Two folding blades hang from a downward-facing drone motor by this hub. Depths run down from the motor's end face.

The motor offers two M3 threads at (0, ±6) mm and a 3.98 mm pilot that stands out 4 mm. The blades pivot at (±17, 0) on screws with a 5 × 16 mm shoulder and a head 9 mm across, 2.5 mm high; the heads are on the motor's side. Each blade's eye is 5.4 mm thick, with its middle at 13.2 mm so that the blade clears the arm. It has a 1 mm washer on each face and a 0.7 mm wave washer underneath. A 1.9 mm plate closes the stack and holds the screws' lower ends.

The blades' necks are 20 mm wide and must stop at 90° to either side.

At 4,400 rpm each blade pulls outwards with about 900 N. Thrust is 36 N, torque 0.95 N·m. 800 a year, used outdoors.

The blades' pull is by far the largest load, so the pivot screws are held at both ends. Hub and plate share 900 N roughly 400 to 500, and the hub's holes see about 14 MPa. Milled 6061-T6 is ample, and one set-up keeps both pivots true to the pilot bore, which matters for balance.

The flange is 9.5 mm thick: 13.2 less half the eye and one washer. The screw heads sink into 9.4 mm counterbores, 3.6 deep, and lie 1.1 mm below the motor's face. The shoulders then end 0.1 mm below the plate, so their nuts do not squeeze the blades.

Between the blades a 14 mm wide block reaches down 8.1 mm to the plate. Its sides are 10 mm from the pivots, half a neck's width, so they stop the blades at 90°. The block also carries the two M3 screws and the reamed 4.03 mm pilot bore.

The part in build123d (millimetres):

```python
"""Prop hub. z points up, and the motor's end face lies at z = -25 (BELL_FACE): a depth of 10 is z = -35."""

import math
from collections import namedtuple
from build123d import *

UP = (0, 0, 1)
DOWN = (0, 0, -1)
SIDES = (-1, 1)
PITCH = {2: 0.4, 2.5: 0.45, 3: 0.5, 4: 0.7, 5: 0.8}  # ISO 261 coarse
CLEAR = {2: 2.4, 2.5: 2.9, 3: 3.4, 4: 4.5}  # ISO 273 medium
LEAD_IN = 0.4
BELL_FACE = -25
SHAFT_PILOT_D = 4
PROP_SCREWS = [(0, side * 6) for side in SIDES]  # two M3, 12 apart, round a pilot of 4
BLADE_BOLT = 17
HUB_FLANGE, HUB_END_R, HUB_BOSS, BOLT_SEAT_D, BOLT_SINK = 9.5, 7.5, (7, 10.5), 5.03, (9.4, 3.6)  # the flange holds the blades clear of the arm when they flap
SLIP_T = 1
EYE_T = 5.4
WAVE_HIGH = 0.7
HUB_UNDER = BELL_FACE - HUB_FLANGE
HUB_BOTTOM = HUB_UNDER - 2 * SLIP_T - EYE_T - WAVE_HIGH
Bore = namedtuple("Bore", "kind at into d depth through lead")


def drilled(at, into, d, depth, through=True, lead=0):
    return Bore("drill", at, into, d, depth, through, lead)


def reamed(at, into, d, depth, lead=LEAD_IN, through=True):
    return Bore("ream", at, into, d, depth, through, lead)


def sunk(at, into, d, depth, lead=0):
    return Bore("sink", at, into, d, depth, False, lead)


def core_of(hole):
    """Diameter and depth of the drilled hole under a thread."""
    return hole.d - PITCH[hole.d], hole.depth + (0 if hole.through else 3 * PITCH[hole.d])


BLADE_BOLTS = [(side * BLADE_BOLT, 0) for side in (1, -1)]
HUB_HOLES = [
    *[drilled((x, y, HUB_BOTTOM), UP, CLEAR[3], BELL_FACE - HUB_BOTTOM) for x, y in PROP_SCREWS],
    *[sunk((x, y, BELL_FACE), DOWN, *BOLT_SINK) for x, y in BLADE_BOLTS],
    *[reamed((x, y, BELL_FACE), DOWN, BOLT_SEAT_D, HUB_FLANGE, 0) for x, y in BLADE_BOLTS],
    reamed((0, 0, BELL_FACE), DOWN, SHAFT_PILOT_D + 0.03, BELL_FACE - HUB_BOTTOM)]
STANDING = (Align.CENTER, Align.CENTER, Align.MIN)


def belt(wheels):
    """A face bounded like a belt that runs anticlockwise round wheels (x, y, radius); a negative radius is a hollow, none a corner."""
    wheels = [(Vector(w[0], w[1]), w[2] if len(w) > 2 else 0) for w in wheels]
    runs = []
    for (a, ra), (b, rb) in zip(wheels, wheels[1:] + wheels[:1]):
        way = (b - a).normalized().rotate(Axis.Z, -math.degrees(math.asin((rb - ra) / (b - a).length)))
        out = Vector(way.Y, -way.X)
        runs.append((a + out * ra, b + out * rb, way))
    edges = []
    for (start, end, way), following in zip(runs, runs[1:] + runs[:1]):
        edges.append(Edge.make_line(start, end))
        if (following[0] - end).length > 1e-6:
            edges.append(Edge.make_tangent_arc(end, way, following[0]))
    return Face(Wire(edges))


def facing(at, way):
    return Plane(origin=at, z_dir=way).location


def cut_holes(holes):
    patterns = {}
    for hole in holes:
        patterns.setdefault(hole._replace(at=None, into=None), []).append(facing(hole.at, hole.into))
    for hole, places in patterns.items():
        with Locations(*places):
            Cylinder(hole.d / 2, hole.depth, align=STANDING, mode=Mode.SUBTRACT)
            if hole.kind == "tap" and not hole.through:
                Cylinder(core_of(hole)[0] / 2, core_of(hole)[1], align=STANDING, mode=Mode.SUBTRACT)
            if hole.kind == "ream" and not hole.through:
                Cylinder(round(hole.d - 0.2, 1) / 2, hole.depth + 0.7, align=STANDING, mode=Mode.SUBTRACT)
            if hole.lead:
                Cone(hole.d / 2 + hole.lead, hole.d / 2 - hole.lead, 2 * hole.lead, align=STANDING, mode=Mode.SUBTRACT)


def slab(face, plane, low, high, mode=Mode.ADD):
    """A face, laid on a plane and extruded between two heights."""
    extrude(plane.offset(low) * face, amount=high - low, dir=plane.z_dir, mode=mode)


def block(x, y, z, mode=Mode.ADD):
    with Locations((sum(x) / 2, sum(y) / 2, sum(z) / 2)):
        Box(abs(x[1] - x[0]), abs(y[1] - y[0]), abs(z[1] - z[0]), mode=mode)


def hub_plan():
    x, y = HUB_BOSS
    return belt([(BLADE_BOLT, 0, HUB_END_R), (x - 2, y - 2, 2), (2 - x, y - 2, 2), (-BLADE_BOLT, 0, HUB_END_R), (2 - x, 2 - y, 2), (x - 2, 2 - y, 2)])


with BuildPart() as hub:
    slab(hub_plan(), Plane.XY, HUB_BOTTOM, BELL_FACE)
    for side in SIDES:  # the blades' necks stop against what is left in the middle
        block((side * HUB_BOSS[0], side * 2 * BLADE_BOLT), (-BLADE_BOLT, BLADE_BOLT), (HUB_BOTTOM, HUB_UNDER), Mode.SUBTRACT)
    cut_holes(HUB_HOLES)

result = hub.part
```
